- Job: main beam along one side of a carriage's dock. It carries one of the two rails on which a 360 kg sprayer stands.
- Datum: left end, dock-side face.
- Under it: three 8 mm rail hangers at 130, 730 and 1,252 mm.
- On the dock face: a 40 × 40 tube at 20 mm. On the opposite face: three such tubes at 20, 855 and 1,280 mm, which hold the beam up. All are flush with it, top and bottom.
- On top: two 40 × 40 posts at 365 and 1,280 mm, centred 20 mm behind the dock face. Behind them the 4 mm floor of a cabinet rests on the beam's rear 20 mm, from 370 to 1,275 mm.
- In each end: a plastic plug for 60 × 40 × 3 mm tube, pressed in, with a 4 mm head.
- Load: up to 1.05 kN a roller, 130 mm out from the dock face; the post at 365 mm adds about 0.4 kN, and the cabinet about 0.75 kN, half the weight of its 150 kg.
- Room: 40 mm beyond the outer tubes.
- Wet concrete path, wash-down.
- 40 a year.

The rail hangs well to one side, so the beam is twisted as well as bent. That calls for a closed section: 60 × 40 × 3 mm S235 tube, laid flat to match the 40 mm tubes that butt against it.

- Bending: 1.05 kN in the middle of the 835 mm span gives 219 Nm, or 32 MPa on 6,870 mm³. The post adds at most 81 Nm, or 12 MPa. The cabinet, taken as one load in the middle of the span, adds at most 157 Nm, or 23 MPa. Together that is 67 MPa, against a yield of 235 MPa.
- Twist: 1.05 kN × 160 mm to the beam's centre is 168 Nm, or 13 MPa in the 3 mm wall. An open channel of this size would twist far more.

The 60 mm width leaves 20 mm behind each post, for its weld and for the cabinet's floor. The floor lies against the inner 15 mm of each post's back, so no weld goes there. It also covers the top welds of the tubes at 855 and 1,280 mm on the opposite face, so these are ground flush before coating. At 1,300 mm the ends are flush with the outer tubes. The cabinet is bolted to other tubes and the plugs are pressed in; every other neighbour is welded on, so the beam has no holes: it is sawn, welded into the frame and powder coated with it, then plugged.

The part in build123d (millimetres):

```python
"""Far beam. Origin in the middle of the section, 330 from the left end; the dock-side face is at y = -30, and z is up."""

from functools import cache
from build123d import *

TUBE = 40
WIDE_TUBE = 60
WALL = 3
BASE_LEFT = -330
BASE_RIGHT = 970


def box_section(plane, w=TUBE, h=TUBE, wall=WALL):
    with BuildSketch(plane, mode=Mode.PRIVATE) as section:
        RectangleRounded(w, h, 1.5 * wall)
        RectangleRounded(w - 2 * wall, h - 2 * wall, 0.5 * wall, mode=Mode.SUBTRACT)
    return section.sketch


def across(x=0):
    """The plane of y and z at x; it extrudes toward +x."""
    return Plane.YZ.offset(x)


@cache
def make_far_beam():
    with BuildPart() as beam:
        extrude(box_section(across(BASE_LEFT), WIDE_TUBE), BASE_RIGHT - BASE_LEFT)
    return beam.part


result = make_far_beam()
```
